Under the steel shelf of a driverless truck, a small pinion turns a large gear ring to steer the wheel. Hands can reach in from below and from the sides when the truck is serviced. The pinion needs a guard.

Heights are below the shelf's underside, plan sizes from the pinion's axis.

- The pinion is 50 mm across its teeth and lies 7 to 39 mm down. Its end screw reaches to 48 mm.
- The ring's axis is 135 mm away. The ring is 230 mm across its teeth and lies 9 to 39 mm down.
- The drive's flange turns with the ring, right under it. It is 216 mm across and lies 39 to 51 mm down; its screw heads reach to 59 mm.
- The ring and its drive come up from below after the guard is on. The pinion then comes down through the shelf with its servo.
- The servo's spigot is 60 mm across, on the pinion's axis, and reaches 2 mm below the shelf.
- The ring must turn freely; the guard stays open toward it.
- The shelf is 20 mm thick mild steel. It is bored for the pinion's drive after its own welding.
- The guard carries no load except a knock from a tool.
- 300 a year.

Fingers must not reach the teeth from below, from the sides or from behind. One blank of 3 mm S235 covers most of this: a floor with two side walls and an end wall, bent up and welded to the shelf. It goes on after the shelf is bored, so it doesn't hinder the cutter. A tray under the floor, a piece of its own, covers the rest.

The floor's upper face lies 52 mm down, 4 mm below the end screw. The side walls stand 64 mm apart inside, 7 mm from the teeth, and the end wall 8 mm from them. Side walls 60 mm apart would leave no gap to the servo's spigot, and the servo might not go in; 64 mm gives the spigot 2 mm a side.

Toward the ring, the floor stops 17 mm from the pinion's axis. The ring's teeth come to 20 mm on the centre line and stay further away at the side walls. The floor therefore leaves the last 8 mm of the pinion, in the mesh, uncovered from below.

The floor alone would miss the need: between it and the drive's flange, a gap of 10 mm or more lets a fingertip into the mesh. The floor can't run on, because the ring must pass it from below. So a tray of 3 mm S235 is screwed up under the floor once the ring is in, with two M4 x 6 screws that end flush with the floor's upper face. Seen from below, it runs on to 3 mm from the flange, and its sides are turned up outside the side walls to 2 mm below the ring. Its upper face lies 4 mm lower than the flange, so the gap left is √(3² + 4²) = 5 mm, with the teeth 12 mm above it. ISO 13857 asks for 10 mm behind a slot of that width.

The tray's designer is asked for these sizes: 78 mm wide outside and 17 mm high, from 15 mm behind the pinion's axis to a front edge cut at a radius of 111 mm about the ring's axis. Two 4.5 mm holes lie 36 mm apart, 5 mm behind the pinion's axis; the guard's floor is tapped to suit. Until the tray is on, the mesh is open from below, so the steering mustn't be run without it.

The side walls run on further than the floor. If they stopped with it, they would end 7 mm from the ring's teeth, and 9 mm would stay open above the ring. Beside the ring they run to 21 mm from the pinion's axis, which leaves 3.4 mm to its teeth. Above it, each has a tongue 7 mm high that runs to 50 mm and ends 3 mm from the bearing's fixed ring, which is 176 mm across there. A tongue to 40 mm would leave 12 mm open. The tongues aren't welded, so that no heat or bead reaches the bearing's seat.

The two corners beside the end wall are left open, so that the three walls fold up without touching. They are cut back only to where the bends begin: with the side walls run to 30 mm behind the pinion's axis and the end wall 58 mm wide, the gap is about 4 mm, with the teeth 19 mm behind. Walls cut back 3 mm more would gape 8.5 mm, and a small fingertip would get in.

The part in CadQuery (millimetres):

```python
"""Pinion guard. Hangs under the shelf round the pinion; a tray, a piece of its own, closes the mesh from below once the ring is in.

z = 290 is the shelf's underside, and x = y = 0 the pinion's axis. The ring lies toward -y.
"""

import cadquery as cq

SHELF_Z = 290
RING_Z = 251
GUARD_T = 3
TRAY_SCREWS = [(-18, 5), (18, 5)]  # M4 x 6, tapped into the floor

low, half, end, r = RING_Z - 16, 35, 30, 2 * GUARD_T
inner_r = r - GUARD_T

# floor and side walls, bent from one sheet
guard = (
    cq.Workplane("XZ", origin=(0, end, 0))
    .moveTo(-half, SHELF_Z)
    .lineTo(-half, low + r)
    .tangentArcPoint((r, -r))
    .lineTo(half - r, low)
    .tangentArcPoint((r, r))
    .lineTo(half, SHELF_Z)
    .lineTo(half - GUARD_T, SHELF_Z)
    .lineTo(half - GUARD_T, low + r)
    .tangentArcPoint((-inner_r, -inner_r))
    .lineTo(r - half, low + GUARD_T)
    .tangentArcPoint((-inner_r, inner_r))
    .lineTo(GUARD_T - half, SHELF_Z)
    .close()
    .extrude(end + 17)
)

# end wall, bent up from the floor
end_wall = (
    cq.Workplane("YZ", origin=(r - half, 0, 0))
    .moveTo(end - r, low)
    .lineTo(end, low)
    .tangentArcPoint((r, r))
    .lineTo(end + r, SHELF_Z)
    .lineTo(end + r - GUARD_T, SHELF_Z)
    .lineTo(end + r - GUARD_T, low + r)
    .tangentArcPoint((-inner_r, -inner_r))
    .lineTo(end - r, low + GUARD_T)
    .close()
    .extrude(2 * (half - r))
)
guard = guard.union(end_wall)

for x in (-half, half - GUARD_T):  # the side walls run on beside the ring, and above it in a tongue that isn't welded
    tongue = (
        cq.Workplane("YZ", origin=(x, 0, 0))
        .polyline([(-17, SHELF_Z), (-50, SHELF_Z), (-50, SHELF_Z - 7), (-21, SHELF_Z - 7), (-21, low + r), (-17, low + r)])
        .close()
        .extrude(GUARD_T)
    )
    guard = guard.union(tongue)

screw_holes = cq.Workplane("XY", origin=(0, 0, low - 5)).pushPoints(TRAY_SCREWS).circle(2).extrude(10)
result = guard.cut(screw_holes)
```
